Behind the robot arm, along the rear edge of the cabinet's deck, an operator needs an emergency stop and a touch panel, and the arm's cables need a cover. Design its main shell; 50 a year.

Origin: deck level, middle of the machine, y to the rear. End plates that stand on the deck close the shell at x ±252.5. The deck ends at y 315, and the arm's base plate at y 135. Keep under 140 mm high.

The stop button needs a 22 mm hole and 38 mm behind it. The panel is 170 × 60 mm, with M3 threads 56 mm apart and a lead in the middle. The arm's plug, 62 × 30 mm, is centred at x 0, 60 mm up, and reaches back to y 158; it is already in place when the shell is lowered. Cables rise from the deck at (0, 195). One 16 mm cable gland must point upward, with a fixing for a cable tie nearby. Expect a hard slap on the button.

Lowering the shell over a fitted plug settles the front: its wall has a notch 96 mm wide and 82 mm high, open at the bottom. The plug passes with 7 mm above it and 17 mm at each side.

The rest is one strip of 1.5 mm DC01, laser-cut with all its holes and bent three times. It has no bottom, since the deck closes it, and the end plates are welded in before coating. The shell is 120 mm high and runs from y 152 to 312, over the cables' hole.

Button and panel sit on a 45° slope at the rear, where a standing person sees and hits them. The slope is 73 mm long, enough for the 60 mm panel between its bends. The bends beside it also stiffen the sheet against a slap. The button is at x 120 and the panel at x −70, so they don't overlap. The flat top takes the gland's 16.4 mm hole, and a 5.5 mm hole for the tie.

CAD program (CadQuery, mm):

```python
"""Console. Here z is measured from the floor, so the brief's origin, at deck level, is at z 825."""

import math
import cadquery as cq

CLEARANCE = {3: 3.4}
DECK = 825

half, y0, y1, h, bevel, t = 254, 152, 312, 120, 52, 1.5
notch = (96, 82)
stop_x, panel_x = 120, -70
gland, tie_hole = (-60, 180), (0, 163)
display_screws = (-28, 28)


def bent_block(inset, radius):
    """The console's outline as a solid, inset from the outer faces, with its bends rounded."""
    k = inset * math.tan(math.radians(22.5))
    top = DECK + h
    return (
        cq.Workplane("YZ")
        .polyline([
            (y1 - inset, DECK),
            (y1 - inset, top - bevel - k),
            (y1 - bevel - k, top - inset),
            (y0 + inset, top - inset),
            (y0 + inset, DECK),
        ])
        .close()
        .extrude(half - t, both=True)
        .edges("|X and (not <Z)")
        .fillet(radius)
    )


console = bent_block(0, 2 * t).cut(bent_block(t, t))

console = console.cut(
    cq.Workplane("XY", origin=(0, y0, DECK))
    .box(notch[0], 4 * t, notch[1], centered=(True, True, False))
)

slope = cq.Workplane(
    cq.Plane(
        origin=(0, y1 - bevel / 2, DECK + h - bevel / 2),
        xDir=(1, 0, 0),
        normal=(0, 1, 1),
    )
)
console = (
    console.copyWorkplane(slope)
    .pushPoints([(stop_x, 0)])
    .hole(22.4, t)
    .pushPoints([(panel_x, 0)])
    .hole(12, t)
    .pushPoints([(panel_x + x, 0) for x in display_screws])
    .hole(CLEARANCE[3], t)
)

console = (
    console.copyWorkplane(cq.Workplane("XY", origin=(0, 0, DECK + h)))
    .pushPoints([gland])
    .hole(16.4, t)
    .pushPoints([tie_hole])
    .hole(5.5, t)
)

result = console
```
